Requirements for the block that carries a levelling foot inside a cabinet's plinth, out of sight. Datum: the foot's axis.

- The plinth is 60 mm high, with an 18 mm floor board on top, to which the block must be fastened.
- The long rail has a housing 60.2 mm wide, its floor 16 mm from the axis. The short rail's inner face is 30 mm from the axis, square to it.
- The foot is M8 with a 40 mm stud above a base 11 mm high. It turns in a screw-on tee nut that lies against the block's underside: barrel 10 mm across and 10.2 mm long above the flange, flange 30 mm across and 1.8 mm thick, three 3.5 x 16 screws on a 21 mm circle.
- A 4 mm hexagon key reaches the stud's end from above, through the floor board.
- The foot pushes up with as much as 800 N if the cabinet rocks on two feet.
- 800 a year.

The foot's 11 mm base and the nut's 1.8 mm flange must fit under the block when the foot is screwed right in. I put the underside 14 mm above the floor, which leaves 1.2 mm between them. The block then fills the other 46 mm up to the floor board, so the 800 N goes up in plain compression and the nut's screws only hold the nut in place.

It is sawn from beech, which grips short screws better than MDF, to 60 x 60 mm. That width fits the housing with 0.2 mm to spare and touches the short rail, so both rails can be glued to it.

A 10.5 mm hole runs right through: it clears the nut's barrel, the stud and the key. Two 4.5 mm holes, countersunk from below, take 4 x 60 screws that reach 14 mm into the board. They sit 28 mm behind the axis and 16 mm to each side, clear of the nut's flange.

The part in FreeCAD (millimetres):

```python
"""Corner block. Origin: underside, on the foot's axis. x points away from the long rail."""

import math

import FreeCAD as App
import Part
from FreeCAD import Vector

PILOT, PILOT_DEEP = {3.5: 2.5, 4: 2.8}, 14.5  # pilot drill for each wood screw
BLOCK, BLOCK_H, BLOCK_HOLE, BLOCK_SINK = 60, 46, 4.5, 8  # corner blocks
FOOT_IN = 16
BLOCK_SCREW_IN, BLOCK_SCREW = 28, 16  # their screws, behind and beside the foot
FOOT_BORE = 10.5
NUT_PCD = 21
BOTH = (-1, 1)

block = Part.makeBox(BLOCK, BLOCK, BLOCK_H, Vector(-FOOT_IN, -BLOCK / 2, 0))
block = block.cut(Part.makeCylinder(FOOT_BORE / 2, BLOCK_H))

for i in range(3):
    a = math.radians(120 * i)
    pos = Vector(NUT_PCD / 2 * math.cos(a), NUT_PCD / 2 * math.sin(a), 0)
    block = block.cut(Part.makeCylinder(PILOT[3.5] / 2, PILOT_DEEP, pos))

for s in BOTH:
    pos = Vector(BLOCK_SCREW_IN, s * BLOCK_SCREW, 0)
    hole = Part.makeCylinder(BLOCK_HOLE / 2, BLOCK_H, pos)
    sink = Part.makeCone(BLOCK_SINK / 2, BLOCK_HOLE / 2, (BLOCK_SINK - BLOCK_HOLE) / 2, pos)
    block = block.cut(hole).cut(sink)

result = block
Part.show(result)
```
